Two cameras look forward from the front of a rover's chassis. They need a housing that also hides their leads.

Datum: middle of the chassis wall's outer face, at the height of the chassis underside; x forward, z up.

- Fixing: four 2.9 mm thread-forming screws from inside the wall, at y ±68, z 36 and 81.
- Cameras: 31 wide, 19 high, 17 deep; centres at y ±36, z 67; backs at x 46. Each has an M3 thread in its back, 7 mm inboard of its middle, and a 5 mm lead 8 mm outboard.
- These leads, and one from the wall at y 0, z 51, rise into the hull at x 21, y -44, 0 and 44.
- Room: heat sink below z 28 and within y ±44, hull above z 102, swinging arms beyond y ±86.
- Load: its own weight, the cameras and knocks from grass. Rain.
- 40 a year.

A hollow, faceted box with two camera pods would need a costly mould, and 40 a year do not pay for one. It is sintered in PA12 and painted.

The walls are 2.5 mm. The box is 150 mm wide, reaches from z 29 to 88, and is open toward the chassis wall. Four 11 mm square bosses take the screws in 2.3 mm pilot holes.

Each pod surrounds its camera with 3.5 mm of wall, less 0.3 mm of play all round. Its front edge stands 2 mm ahead of the lens and shields it. Behind the camera, a 3 mm wall has one hole for the M3 screw and a 9 mm hole for the lead.

Three slots of 18 x 9 mm in the top let the leads rise. Outer edges are rounded by 3 mm, the pods' front edges by 2. A loop with a 14 mm eye hangs under each front corner, for lashing. The load above has no strap's pull in it, so the lead engineer has to set one or do without the loops. Until it is set, and loops, floor and screws are checked for it, the 25 kg rover must not be lifted or tied down by them.

Rain enters by the slots and pods, and on a flat floor without a drain it would stand in the box. Two 6 mm holes in the floor let it out, at x 20, y ±54, clear of the heat sink, the bosses and the loops.

The model, in CadQuery:

```python
"""Cowl. Here x runs to the rear and z up from the ground; the brief's datum lies at x -103, y 0, z 125."""

import cadquery as cq

SHOULDER_Z = 175
CLEAR = {2.2: 2.7, 2.5: 2.9, 2.9: 3.3, 3: 3.4, 3.5: 4.0, 4: 4.5}
PILOT = {2.2: 1.7, 2.9: 2.3, 3.5: 2.8}  # for thread-forming screws in PA12
GAP = 0.3  # play round a camera
PLATE_X = 100
PLATE_LOW = -47
FLOOR_Z = SHOULDER_Z + PLATE_LOW
PAN_T = 3
COWL_SIDE = [(-103, 154), (-136, 154), (-150, 182), (-150, 204), (-140, 213), (-103, 213)]
COWL_PLAN = [(-103, -75), (-118, -75), (-150, -58), (-150, 58), (-118, 75), (-103, 75)]
COWL_T, COWL_BLEND, COWL_SCREWS = 2.5, 3, [(y, z) for y in (-68, 68) for z in (161, 206)]
LASHING_AT, LASHING_D, LASHING_BORE, LASHING_T = (-128, 66, 146), 24, 14, 6  # a loop under each corner of the cowl
DRAIN_X, DRAIN_Y, DRAIN_D = -123, 54, 6  # let out the rain that enters by the slots and pods
CAMERA_X, CAMERA_Y, CAMERA_Z, CAMERA, CAMERA_WALL = -168, 36, 192, (17, 31, 19), 3.5
CAMERA_LEAD_Y, CAMERA_SCREW_Y, RISER_X, RISER_Y = 8, -7, -124, 44  # a camera's lead and screw, from its middle; where the leads rise
WALL = 3
SIDES = (-1, 1)


def drilled(plane, points, d, depth):
    """Plain holes, down from each point on the plane."""
    return cq.Workplane(plane).pushPoints(points).circle(d / 2).extrude(-depth)


def prism(workplane, corners, amount, grow=0):
    """Extrudes an outline along its plane's normal, grown all round if asked."""
    outline = workplane.polyline(corners).close()
    if grow:
        outline = outline.offset2D(grow, "intersection")
    return outline.extrude(amount)


def cowl_block(grow):
    side = prism(cq.Workplane("XZ", origin=(0, 100, 0)), COWL_SIDE, 200, grow)
    plan = prism(cq.Workplane("XY", origin=(0, 0, FLOOR_Z)), COWL_PLAN, 100, grow)
    return side.intersect(plan)


def camera_frame(side):
    """On the back of a camera, z forward, x outward."""
    return cq.Plane(
        origin=(CAMERA_X + 2 + CAMERA[0], side * CAMERA_Y, CAMERA_Z),
        xDir=(0, side, 0),
        normal=(-1, 0, 0),
    )


back, top = COWL_SIDE[-1]
bottom = COWL_SIDE[0][1]
depth, wide, high = CAMERA

cowl = cowl_block(0).edges().filter(lambda edge: edge.Center().x < back - 1).fillet(COWL_BLEND)
for side in SIDES:
    x, y, z = LASHING_AT
    loop = (
        cq.Workplane("XZ", origin=(0, side * y, 0))
        .center(x, z)
        .circle(LASHING_D / 2)
        .circle(LASHING_BORE / 2)
        .extrude(LASHING_T / 2, both=True)
    )
    cowl = cowl.union(loop)
cowl = cowl.cut(cowl_block(-COWL_T))
cowl = cowl.cut(  # open toward the chassis wall
    cq.Workplane("XY", origin=(back, 0, (top + bottom) / 2))
    .box(4 * COWL_T, 2 * (COWL_PLAN[-1][1] - COWL_T), top - bottom - 2 * COWL_T)
)

boss_plane = cq.Plane(origin=(-PLATE_X - PAN_T, 0, 0), xDir=(0, 1, 0), normal=(1, 0, 0))
cowl = cowl.union(cq.Workplane(boss_plane).pushPoints(COWL_SCREWS).rect(11, 11).extrude(-12))
cowl = cowl.cut(drilled(boss_plane, COWL_SCREWS, PILOT[2.9], 9))

for side in SIDES:  # the two oblong camera pods
    frame = camera_frame(side)
    pod = (
        cq.Workplane(frame)
        .workplane(offset=-WALL)
        .rect(wide + 2 * CAMERA_WALL, high + 2 * CAMERA_WALL)
        .extrude(depth + 2 + WALL)
        .edges("|X")
        .fillet(3)
        .faces("<X")
        .edges()
        .fillet(COWL_BLEND - 1)
    )
    cowl = (
        cowl.union(pod)
        .cut(cq.Workplane(frame).rect(wide + 2 * GAP, high + 2 * GAP).extrude(2 * depth))
        .cut(drilled(frame, [(CAMERA_LEAD_Y, 0)], 9, WALL))
        .cut(drilled(frame, [(CAMERA_SCREW_Y, 0)], CLEAR[3], WALL))
    )

cowl = cowl.cut(
    cq.Workplane("XY", origin=(0, 0, top))
    .pushPoints([(RISER_X - 3, y) for y in (-RISER_Y, 0, RISER_Y)])
    .slot2D(18, 9)
    .extrude(-COWL_T)
)
cowl = cowl.cut(
    drilled(
        cq.Plane(origin=(0, 0, bottom + COWL_T), xDir=(1, 0, 0), normal=(0, 0, 1)),
        [(DRAIN_X, side * DRAIN_Y) for side in SIDES],
        DRAIN_D,
        COWL_T,
    )
)

result = cowl
```
